- Centre of a six-armed spraying drone: it joins the arms and carries legs and electronics. 3,000 a year.
- Datum: where the arms' axes cross; z up, nose toward −y. Sizes in mm.
- Arms: eight-sided tubes, 35 across flats, flats level, every 60° from +x. They start at radius 66, with upright M4 bolts at radii 100 and 140. Their leads meet at a central six-sided board, 113 across flats.
- M3 threads on top: six at radius 159 over the arms, z = 36; four at radius 71, at 60, 120, 240 and 300°, z = 26.
- M3 threads below, z = −46: six at radius 76, every 60° from 30°; sixteen for the legs at x = ±90 and ±112, y = ±46 and ±80.
- Camera screws, 2.9 mm tapping: x = ±14, z = −19, in the nose face at y = −166.
- Leads to the camera and the tail lamp pass through the nose and tail faces at x = 0, z = 11.
- Glued on top, at x = 0, z = 26: a satellite module, 44 across, at y = −122; a voltage regulator, 44 x 30, at y = 112.
- Load: 117 N upward at radius 702 on any arm; 175 N hung from the legs.
- The battery's top is at z = −74.
- Outdoors, 0 to 50 °C, spray mist.

Six sockets, a dry well and over thirty screw points call for one moulding, in glass-filled nylon for stiffness.

An arm's 117 N presses on the socket's outer roof with about 117 x (702 − 77) / (167 − 77) = 0.8 kN. Long sockets keep that low, so they reach from radius 66 to the skin at 170.

Slides cannot easily draw at 60°. Each socket is therefore roofed and floored by turns, by cores from above and below; only its mouth and the cable's hole into the well are cut afterwards. Roofs lie at the bolts, which pull the tube up against them, and the open floor there gives access to the nuts.

The well is 120 across flats, which leaves 3.5 round the board. The innermost core from below starts at radius 62.5 and the tube at 66, so a slot 3.5 wide, open to the mist underneath, would lead through each 32 mm cable hole to the board. Each hole therefore gets a slit plug of closed-cell foam, 36 in diameter and 15 long, pressed in from the well round the leads: it fills the hole in the 2.5 wall, the slot and the first 9 of the tube. That makes six plugs a hub, and each is pulled out and put back when its arm's leads are changed. The skin is 3 thick and the ribs 1.4 at their tips. Their draft thickens the lower ribs to 2.3 at the 2.5 web, and to 2.9 under the 2.5 decks at nose and tail, so sink marks must be expected there; the canopy hides them. Ribs run into six-sided posts, whose 4 mm holes take M3 inserts, as screws in bare nylon would wear with service.

The part in build123d (millimetres):

```python
"""Hub."""

from functools import cache
from math import cos, radians, sin, tan
from build123d import *

ARM_Z = 467
ARM_ANGLES = range(0, 360, 60)
DRAFT = 1
RIB_DRAFT = 0.6
SHUT_DRAFT = 3
CORNER_R, CREASE = 1, 15  # radius of the moulded upright inside corners, wherever the wall turns by more than this angle
INSERT_D, INSERT_L = 4, 6
PILOT_D = 2.3
PILOT_L = 9
HUB_FACE, HUB_SIDE_HALF, HUB_END_HALF = 170, 32, 38
HUB_NOTCH = (138, 60)
HUB_TOP, HUB_SKIRT, HUB_DEPTH, HUB_BEVEL = 26, 34, 46, 40
HUB_WALL, HUB_WEB, RIB = 3, 2.5, 1.4
HUB_BAND = 12
FLOOR_R = 0.8  # at the roots of the ribs
WELL_AF = 120
LONG_RIBS = (-36, -19.5, 19.5, 36)
LOWER_RIBS = (80, 115)  # across the sockets' floors; the upper ones cross their roofs at the bolts
WEDGE_RIBS = (101, 121)
CORE_TIPS, CORE_TIP_CUT, LEAST_CELL = ((144, 37), (108, 114)), 5.5, 20  # the two pointed cells are blunted, so that their cores have no feather edge
SEAT_STATIONS = (62.5, 76.5, 90.5, 109.5, 130.5, 167)  # each socket is roofed and floored by turns between these
SEAT_END = SEAT_STATIONS[-1] - 1.2 * CORNER_R  # as moulded, a seat ends short of its core's rounded corners
ARM_BOLTS, ARM_BOLT_WELL = (100, 140), 12
BOLT_PAD_Z = 21
CANOPY_POST_R, CANOPY_POST_Z, POST_D = 159, 36, 8
PLATE_POST_R, PLATE_POST_ANGLES = 71, (60, 120, 240, 300)
COVER_POST_R, COVER_POST_ANGLES = 76, (30, 150, 210, 330, 90, 270)
POST_CORE = 7
CAMERA_Z, CAMERA_SCREW_X, CAMERA_SCREW_Z = 3, 14, -22
NOSE_HOLE_D, NOSE_HOLE_Z = 9, 11
INNER_AF, INNER_WALL, INNER_CORNER = 35, 1.5, 4
INNER_FROM = 66
TUBE_PLAY = 0.2
SKID_X = 259
CUSHION_D = 40
SKID_Z = CUSHION_D / 2
LEG_Y = 63
LEG_SPLAY = 20
SOCKET_SCREWS = [(x, y) for x in (-23, -1) for y in (-17, 17)]
CUT = Mode.SUBTRACT
X, Y, Z = Vector(1, 0, 0), Vector(0, 1, 0), Vector(0, 0, 1)


def slope(angle):
    return tan(radians(angle))


def at_angle(radius, angle, aside=0):
    """The point at that radius and angle, moved aside anticlockwise."""
    c, s = cos(radians(angle)), sin(radians(angle))
    return radius * c - aside * s, radius * s + aside * c


def level(z):
    return Plane.XY.offset(z)


def across(x):
    return Plane.YZ.offset(x)


def outline(points, radius=0):
    """A polygon sketch, with its corners rounded if a radius is given."""
    with BuildSketch() as sketch:
        Polygon(*points, align=None)
        if radius:
            fillet(sketch.vertices(), radius)
    return sketch.sketch


def octagon(flats, corner=0):
    with BuildSketch() as sketch:
        RegularPolygon(flats / 2, 8, major_radius=False, rotation=22.5)
        if corner:
            fillet(sketch.vertices(), corner)
    return sketch.sketch


def hexagon(flats, corner=3):
    """Its flats face the arms."""
    with BuildSketch() as sketch:
        RegularPolygon(flats / 2, 6, major_radius=False, rotation=30)
        fillet(sketch.vertices(), corner)
    return sketch.sketch


def turned(profile, on=Plane.XY, mode=Mode.ADD):
    """Revolves a profile of (radius, height) about the plane's normal."""
    revolve(Plane(on.origin, on.x_dir, -on.y_dir) * outline(profile), Axis(on.origin, on.z_dir), mode=mode)


def boss(at, way, d, length, taper=0, mode=Mode.ADD):
    """A round boss from a point along a direction, narrowing by the taper."""
    turned([(0, 0), (d / 2, 0), (d / 2 - length * slope(taper), length), (0, length)], Plane(at, z_dir=way), mode)


def bore(at, way, d, length, taper=0):
    boss(at, way, d, length, taper, CUT)


def holes(points, z, d, depth):
    """Upright holes from the height z; a negative depth goes down."""
    with BuildSketch(level(z)) as sketch:
        with Locations(*points):
            Circle(d / 2)
    extrude(sketch.sketch, depth, mode=CUT)


def creases(solid, inside=False, least=CREASE):
    """The edges where a solid's faces meet in an outside corner, or in an inside one."""
    normals, found = {}, ShapeList()
    for face in solid.faces():
        for edge in face.edges():
            normal = face.normal_at(edge @ 0.5)
            turn = normal.cross(normals.setdefault(edge, normal)).dot(edge % 0.5)
            if (-turn if inside else turn) > sin(radians(least)):
                found.append(edge)
    return found


def core_corners(core, mouth):
    """The corners that a core forms in a moulding: all but those of its mouth, which lies at that height."""
    return creases(core).filter_by(lambda edge: abs((edge @ 0.5).Z - mouth) > 0.01)


def mitred_core(core, mouth):
    """The upright corners and those of the floor each have their own radius, and meet in mitres."""
    corners = core_corners(core, mouth)
    uprights = corners.filter_by(lambda edge: any(abs(end.Z - mouth) < 0.01 for end in edge.vertices()))
    roots = [edge for edge in corners if edge not in uprights]
    return (core.fillet(CORNER_R, uprights) & core.fillet(FLOOR_R, roots)).solid()


def leg_x(z):
    """Where a leg's axis passes that height."""
    return SKID_X - (z - SKID_Z) * slope(LEG_SPLAY)


NOSE_Y = at_angle(HUB_FACE, 60, HUB_END_HALF)[1]
SOCKET_X = leg_x(ARM_Z - HUB_DEPTH)
LEG_POSTS = [(i * (SOCKET_X + x), j * LEG_Y + y) for i in (1, -1) for j in (-1, 1) for x, y in SOCKET_SCREWS]
COVER_POSTS = [at_angle(COVER_POST_R, a) for a in COVER_POST_ANGLES]
PLATE_POSTS = [at_angle(PLATE_POST_R, a) for a in PLATE_POST_ANGLES]
CANOPY_POSTS = [at_angle(CANOPY_POST_R, a) for a in ARM_ANGLES]
ARM_BOLT_POINTS = [at_angle(r, a) for a in ARM_ANGLES for r in ARM_BOLTS]


def hub_plan(inset=0):
    quarter = [(HUB_FACE, HUB_SIDE_HALF), HUB_NOTCH, at_angle(HUB_FACE, 60, -HUB_END_HALF), at_angle(HUB_FACE, 60, HUB_END_HALF)]
    half = quarter + [(-x, y) for x, y in reversed(quarter)]
    with BuildSketch() as plan:
        add(outline(half + [(-x, -y) for x, y in half]))
        if inset:
            offset(amount=-inset, kind=Kind.INTERSECTION)
    return plan.sketch


def drafted(plan, start, end, angle=RIB_DRAFT):
    """A prism between two heights that narrows from its plan by the angle."""
    prism = Solid.extrude(level(start) * plan.face(), Z * (end - start))
    return prism.draft(prism.faces().filter_by(Plane.XY, reverse=True), Plane(Z * start, z_dir=Z * (end - start)), angle)


def hub_body(inset=0):
    """The hub's skin, drafted both ways from the arms' level and bevelled below."""
    skirt = HUB_SKIRT - inset * slope(HUB_BEVEL / 2)
    with BuildPart() as body:
        add(drafted(hub_plan(inset), 0, HUB_TOP, DRAFT))
        add(drafted(hub_plan(inset), 0, -skirt, DRAFT))
        add(drafted(hub_plan(inset + skirt * slope(DRAFT)), -skirt, inset - HUB_DEPTH, HUB_BEVEL))
    return body.part


def post_plan(flats):
    """Six-sided, so that the ribs run into its corners"""
    with BuildSketch() as plan:
        RegularPolygon(flats / 2, 6, major_radius=False)
    return plan.sketch


def hub_cells(way):
    """Plan of a quarter's cells between the ribs, the wall of the well and the posts, for the cores that enter that way.
    The cross ribs are staggered on the two sides of the web."""
    from_above = way.Z < 0
    with BuildSketch() as sector:
        with Locations(*[(x, 0) for x in (ARM_BOLTS if from_above else LOWER_RIBS)]):
            Rectangle(RIB, 2 * LONG_RIBS[-1])
        with Locations(*[(WELL_AF / 2 + 1, y) for y in LONG_RIBS]):
            Rectangle(HUB_FACE - WELL_AF / 2, RIB, align=(Align.MIN, Align.CENTER))
        for r in WEDGE_RIBS:
            with Locations(at_angle(r, 30)):
                Rectangle(RIB, 2 * (r - 2 * LONG_RIBS[-1]) * slope(30), rotation=30)
        if from_above:
            Rectangle(ARM_BOLTS[0], RIB, align=(Align.MIN, Align.CENTER))
            with Locations(*[(x, 0) for x in ARM_BOLTS]):
                add(post_plan(ARM_BOLT_WELL + 2 * RIB))
            with Locations((CANOPY_POST_R, 0)):
                add(post_plan(POST_D + 1))
    with BuildSketch() as cells:
        if from_above:
            with PolarLocations(HUB_FACE, 2, angular_range=120):
                Rectangle(4 * HUB_BAND, 2 * LONG_RIBS[-2] - RIB)
            add(hub_plan(HUB_WALL), mode=Mode.INTERSECT)
            add(hub_plan(HUB_BAND), mode=CUT)
        add(hub_plan(HUB_BAND + RIB))
        add(hexagon(WELL_AF + 2 * HUB_WEB, CORNER_R), mode=CUT)
        with Locations(*in_quarter(LEG_POSTS + COVER_POSTS)):
            add(post_plan(POST_CORE + 2 * RIB), mode=CUT)
        with Locations(max(LEG_POSTS)):
            Rectangle(22, RIB, align=(Align.MAX, Align.CENTER), mode=CUT)
            Rectangle(POST_D, POST_CORE / 2 + RIB, align=Align.MIN, mode=CUT)
        if from_above:
            with Locations(*in_quarter(PLATE_POSTS)):
                add(post_plan(POST_D + 1), mode=CUT)
        with PolarLocations(0, 3, angular_range=180):
            add(sector.sketch, mode=CUT)
        chamfer([cells.vertices().sort_by_distance(tip)[0] for tip in CORE_TIPS], CORE_TIP_CUT)
    return [plain(cell) for cell in in_quarter(cells.faces()) if cell.area > LEAST_CELL]


def in_quarter(things):
    return [t for t in things if min(t if isinstance(t, tuple) else tuple(t.center())[:2]) > -1]


def plain(cell):
    """The cell without the sides that are too short to take a radius."""
    sides = [Axis(edge) for edge in cell.outer_wire().order_edges() if edge.length > 2 * CORNER_R]
    return Face(Wire.make_polygon([a.intersect(b) for a, b in zip(sides, sides[1:] + sides)]))


def socket_prism(wall=0, start=INNER_FROM, end=SEAT_STATIONS[-1] + 1):
    """The room for one inner tube, with a wall round it."""
    with BuildPart() as prism:
        extrude(across(start) * octagon(INNER_AF + TUBE_PLAY + 2 * wall, 0 if wall else INNER_CORNER), end - start)
    return prism.part


def socket_cores(way):
    """The stems of the cores that come from below (way is up) to form a socket's roofs, or from above to form its floors.
    They reach past its wall, and lean most where they shut on each other."""
    def lean(station):
        return slope(SHUT_DRAFT if station in SEAT_STATIONS[1:-1] else RIB_DRAFT)

    half = INNER_AF / 2 + TUBE_PLAY
    with BuildPart() as cores:
        for start, end in list(zip(SEAT_STATIONS, SEAT_STATIONS[1:]))[way.Z < 0::2]:
            ConvexPolyhedron([(x, side * (half + back * slope(RIB_DRAFT)), -way.Z * back) for back in (HUB_DEPTH, -HUB_TOP)
                              for x in (start - back * lean(start), end + back * lean(end)) for side in (1, -1)])
    return cores.part


def hub_socket():
    """What the cores leave free: the tube's seat, which ends at a shoulder, and the windows through which they draw."""
    with BuildPart() as socket:
        split(socket_cores(Z), level(HUB_WALL), Keep.BOTTOM)
        uprights = socket.edges().filter_by(lambda edge: edge.length > HUB_DEPTH).group_by(Axis.X)
        fillet(uprights[0] + uprights[-1], CORNER_R)
        split(socket_cores(-Z), level(-HUB_WALL), Keep.TOP, mode=Mode.ADD)
        add(socket_prism(end=SEAT_END))
        boss((INNER_FROM, 0, 0), -X, INNER_AF - 2 * INNER_WALL + 0.4, INNER_FROM - SEAT_STATIONS[0])
    return socket.part


def hub_moat():
    """The cores that hollow the skirt between the arms, from above."""
    floor = 2 * HUB_WALL - HUB_DEPTH
    with BuildSketch() as socket:
        Rectangle(4 * HUB_BAND, 2 * LONG_RIBS[-2] + RIB)
    with BuildPart() as moat:
        add(drafted(hub_plan(HUB_WALL), HUB_TOP, floor))
        add(hub_body(HUB_WEB), mode=Mode.INTERSECT)
        add(drafted(hub_plan(HUB_BAND), HUB_TOP, floor, -RIB_DRAFT), mode=CUT)
        with PolarLocations(HUB_FACE, 6):
            add(drafted(socket.sketch, HUB_TOP, floor, -RIB_DRAFT), mode=CUT)
    return moat.part


def post_pin():
    """The pin that hollows a post from above, down to the floor over its insert."""
    with BuildPart() as pin:
        add(drafted(post_plan(POST_CORE), HUB_TOP, INSERT_L + HUB_WALL - HUB_DEPTH))
        fillet(pin.edges().filter_by(Plane.XY, reverse=True), CORNER_R)
    return pin.part


def hub_cores():
    """A quarter's cores. Each is rounded where it forms a corner between ribs, web, skin or a socket's wall."""
    def on_deck(cell):
        """The flat decks at nose and tail are cored from below only."""
        middle = cell.center()
        return abs(middle.X) < (abs(middle.Y) - 2 * LONG_RIBS[-1]) * slope(30)

    lower = [drafted(cell, -HUB_DEPTH, HUB_TOP - HUB_WEB if on_deck(cell) else -HUB_WEB / 2) for cell in hub_cells(Z)]
    upper = [drafted(cell, HUB_TOP, HUB_WEB / 2) for cell in hub_cells(-Z) if not on_deck(cell)] + in_quarter(hub_moat().solids())
    socket_walls = [socket_prism(HUB_WEB, SEAT_STATIONS[0] - 1).rotate(Axis.Z, angle) for angle in ARM_ANGLES[:2]]
    return [mitred_core(core.cut(*socket_walls).solid(), mouth) for cores, mouth in ((lower, -HUB_DEPTH), (upper, HUB_TOP)) for core in cores]


@cache
def hub_half():
    """The right half as moulded: one quarter is built, and mirrored fore and aft."""
    cores = hub_cores()
    with BuildPart() as hub:
        add(hub_body())
        for depth, way in ((HUB_TOP, -Z), (HUB_DEPTH, Z)):
            flare = depth * slope(RIB_DRAFT)
            extrude(Plane(way * -depth, X, way) * hexagon(WELL_AF + 2 * flare, 3 + flare), depth, taper=RIB_DRAFT, mode=CUT)
        for x, y in in_quarter(CANOPY_POSTS):
            boss((x, y, HUB_TOP), Z, POST_D + 0.5, CANOPY_POST_Z - HUB_TOP, DRAFT)
            bore((x, y, CANOPY_POST_Z), -Z, INSERT_D - 0.1, CANOPY_POST_Z - BOLT_PAD_Z, RIB_DRAFT)
        with Locations(*in_quarter(LEG_POSTS + COVER_POSTS)):
            add(post_pin(), mode=CUT)
        for x, y in in_quarter(ARM_BOLT_POINTS):
            bore((x, y, HUB_TOP), -Z, ARM_BOLT_WELL, HUB_TOP - BOLT_PAD_Z, RIB_DRAFT)
        for posts, top in ((CANOPY_POSTS, CANOPY_POST_Z), (PLATE_POSTS, HUB_TOP)):
            holes(in_quarter(posts), top, INSERT_D, -INSERT_L - 1)
        holes(in_quarter(LEG_POSTS + COVER_POSTS), -HUB_DEPTH, INSERT_D, INSERT_L + 1)
        holes(in_quarter(ARM_BOLT_POINTS), HUB_TOP, 4 + TUBE_PLAY, -HUB_TOP)
        with PolarLocations(0, 2, angular_range=120):
            add(hub_socket(), mode=CUT)
        Box(2 * HUB_FACE, 2 * HUB_FACE, 2 * HUB_FACE, align=(Align.MIN, Align.MIN, Align.CENTER), mode=Mode.INTERSECT)
        add(cores, mode=CUT)
        mirror(about=Plane.XZ)
    return hub.part


def socket_mouths():
    """The tube's way through the hub's skin, and the cable's through the wall of the well."""
    with BuildPart() as mouths:
        add(socket_prism(0, SEAT_END - 1, HUB_FACE + 1))
        boss((INNER_FROM, 0, 0), -X, INNER_AF - 2 * INNER_WALL, INNER_FROM - WELL_AF / 2 + 1)  # a slit foam plug shuts it round the leads
    return mouths.part


machined = True

with BuildPart() as hub:
    add(hub_half())
    if machined:
        with BuildPart(mode=CUT):
            with PolarLocations(0, 3, start_angle=-60, angular_range=180):
                add(socket_mouths())
            boss((CAMERA_SCREW_X, -NOSE_Y, CAMERA_Z + CAMERA_SCREW_Z), Y, PILOT_D, PILOT_L)
            for way in (Y, -Y):
                boss(Z * NOSE_HOLE_Z - way * NOSE_Y, way, NOSE_HOLE_D, 2 * HUB_WALL)
    mirror(about=Plane.YZ)

result = hub.part
```
